Your job is the screw cap that closes a drone tank's bottom outlet and leads the water sideways to a hose. Take the centre of the neck's rim as datum, with z up into the tank; the ground is 130 mm below.

The neck is 35 mm outside, with a raised thread of 6 mm lead, 1.2 mm high and 1.9 mm wide at its foot, whose ridge starts 16 mm above the rim. Once the cap is tight, its stem must point 135° clockwise from that start, seen from above. A flat seal of 28 x 34.6 x 2 mm goes against the rim and wants to be squeezed by a fifth. A tubular strainer, 24 mm outside with a 31.6 mm flange just under the seal, stands in the cap and reaches 13.4 mm below the seal's seat. The hose connects by a push-in fitting made for 12 mm tube. Flow is 5 litres a minute of water. Hand or spanner tightens it. 1,000 a year.

I chose PP: it takes water and a hand-tight thread, and the tank's neck won't wear against it. The body is moulded, parted level with the side stem. One slide draws out along the stem and forms both its bore and its whole outside, since a parting line along the stem would leak past the fitting's O-ring. At 1,000 a year the inner thread is cut on a lathe, its start set from the stem, which saves an unscrewing mould.

The cap runs from z -18 to 19 mm, so 112 mm remains to the ground. Its seal seat lies at z -1.6 mm, which presses the 2 mm ring by a fifth. Below it a well about 32 mm wide holds the strainer, over a 3 mm floor.

The stem leaves at z -9 mm. It is 12 mm outside and 18 mm long, with a tapered tip that enters the fitting easily. Its bore is about 6.4 mm, so 5 litres a minute runs at some 2.6 m/s. Outside is a hexagon, 42 mm across flats with well-rounded corners, for hand or spanner.

CAD program (build123d, mm):

```python
"""Outlet cap. z is up from the ground, so the neck's rim lies at z = 130; the stem points along +X."""

import math
from build123d import *

WALL_DRAFT = 0.6
OUTLET_D = 35
OUTLET_Z = 130
BARB_Z = 121
BARB_TURN = 135
LEAD = 6
BEAD_START = -16
GROOVE_W = 3
GROOVE_DEPTH = 1.5
RELIEF_Z = -3
SEAL_T = 2
CUT = Mode.SUBTRACT


def tan(degrees):
    return math.tan(math.radians(degrees))


def polar(radius, degrees):
    return radius * math.cos(math.radians(degrees)), radius * math.sin(math.radians(degrees))


def rect(x0, x1, y0, y1):
    return [(x0, y0), (x1, y0), (x1, y1), (x0, y1)]


def outline(points, r=0):
    """A sketch through the points, its corners rounded by r."""
    turning = sum(a[0] * b[1] - b[0] * a[1] for a, b in zip(points, [*points[1:], points[0]]))
    with BuildSketch() as sketch:
        Polygon(*(points if turning > 0 else points[::-1]), align=None)
        if r:
            fillet(sketch.vertices(), r)
    return sketch.sketch


def prism(points, z0, z1, draft=0, r=0, on=Plane.XY, mode=Mode.ADD):
    """Extrudes an outline from z0 to z1 above a plane; it narrows by the draft on the way."""
    sign = 1 if z1 > z0 else -1
    with BuildPart() as block:
        extrude(outline([(x, sign * y) for x, y in points]), abs(z1 - z0), taper=draft)
        if r:
            fillet(block.edges().filter_by(Plane.XY, reverse=True), r)
    solid = Plane(on.origin + on.z_dir * z0, on.x_dir, on.z_dir * sign) * block.part.solid()
    return solid if mode == Mode.PRIVATE else add(solid, mode=mode)


def posts(spots, d, z0, z1, draft=0, on=Plane.XY, mode=Mode.ADD):
    """Round bosses or holes from z0 to z1 above a plane; they narrow by the draft on the way."""
    h, along = abs(z1 - z0), on.z_dir * (1 if z1 > z0 else -1)
    feet = [Plane(on.from_local_coords((x, y, z0)), on.x_dir, along) for x, y in spots]
    return add([Solid.make_cone(d / 2, d / 2 - h * tan(draft), h, foot) if draft else Solid.make_cylinder(d / 2, h, foot)
                for foot in feet], mode=mode)


def turned(profile, on=Plane.XY, mode=Mode.ADD):
    """Revolves a profile of (radius, height) about a plane's normal."""
    with BuildPart() as round_body:
        revolve(Plane.XZ * outline(profile), Axis.Z)
    solid = on * round_body.part.solid()
    return solid if mode == Mode.PRIVATE else add(solid, mode=mode)


def coil(section, z, turns, lead=LEAD):
    """Sweeps a section of (radius, height) up a right-handed helix that starts on +Y."""
    with BuildPart() as thread:
        with BuildLine():
            Helix(lead, lead * turns, section[0][0])
        sweep(Plane.XZ * outline(section), is_frenet=True)
    return Pos(0, 0, z) * Rot(0, 0, 90) * thread.part.solid()


GROOVE_FLANK = BEAD_START - 0.9  # counted down from the rim; hangs on top of the neck's ridge


def cap_groove(d, rim):
    """The cap's thread, from its mouth to a relief round the neck's rim."""
    section = rect(d / 2 - 1, d / 2 + GROOVE_DEPTH, 0, GROOVE_W)
    for k in range(-1, 3):
        add(rim * coil(section, GROOVE_FLANK + k * LEAD, min(1, (RELIEF_Z - GROOVE_FLANK) / LEAD - k)), mode=CUT)
    posts([(0, 0)], d + 2 * GROOVE_DEPTH + 0.2, RELIEF_Z - 0.5, RELIEF_Z + GROOVE_W + 0.5, on=Plane(rim), mode=CUT)


OUTLET_RIM = Pos(0, 0, OUTLET_Z) * Rot(180, 0, 0)
OUTLET_LOW, OUTLET_HIGH, OUTLET_FLATS, BARB_L, BARB_BORE, HOSE_D = 112, 149, 42, 18, 6.4, 12
OUTLET_SEAT = OUTLET_Z - 0.8 * SEAL_T
BARB = Plane((OUTLET_FLATS / 2, 0, BARB_Z), (0, 1, 0), (1, 0, 0))


def barb_bore(mode=CUT):
    return turned([(0, -6), (BARB_BORE / 2 - 0.1, -6), (BARB_BORE / 2 + 0.15, BARB_L), (0, BARB_L)], BARB, mode)


threaded = True

r = OUTLET_D / 2
with BuildPart() as cap:
    for z in (OUTLET_HIGH, OUTLET_LOW):
        prism([polar(OUTLET_FLATS / math.sqrt(3), 30 + 60 * k) for k in range(6)], BARB_Z, z, WALL_DRAFT, 16)
    turned([(0, -2), (HOSE_D / 2, -2), (HOSE_D / 2, BARB_L - 1), (HOSE_D / 2 - 0.7, BARB_L), (0, BARB_L)], BARB)  # stem for a 12 mm push-in fitting
    turned([(0, OUTLET_LOW + 3), (r - 1.7, OUTLET_LOW + 3), (r - 1.5, OUTLET_SEAT), (r + 0.25, OUTLET_SEAT), (r + 0.45, OUTLET_HIGH - 0.5),
            (r + 1, OUTLET_HIGH), (0, OUTLET_HIGH)], mode=CUT)
    barb_bore()
    if threaded:
        cap_groove(OUTLET_D, Rot(0, 0, -BARB_TURN) * OUTLET_RIM)

result = cap.part
```
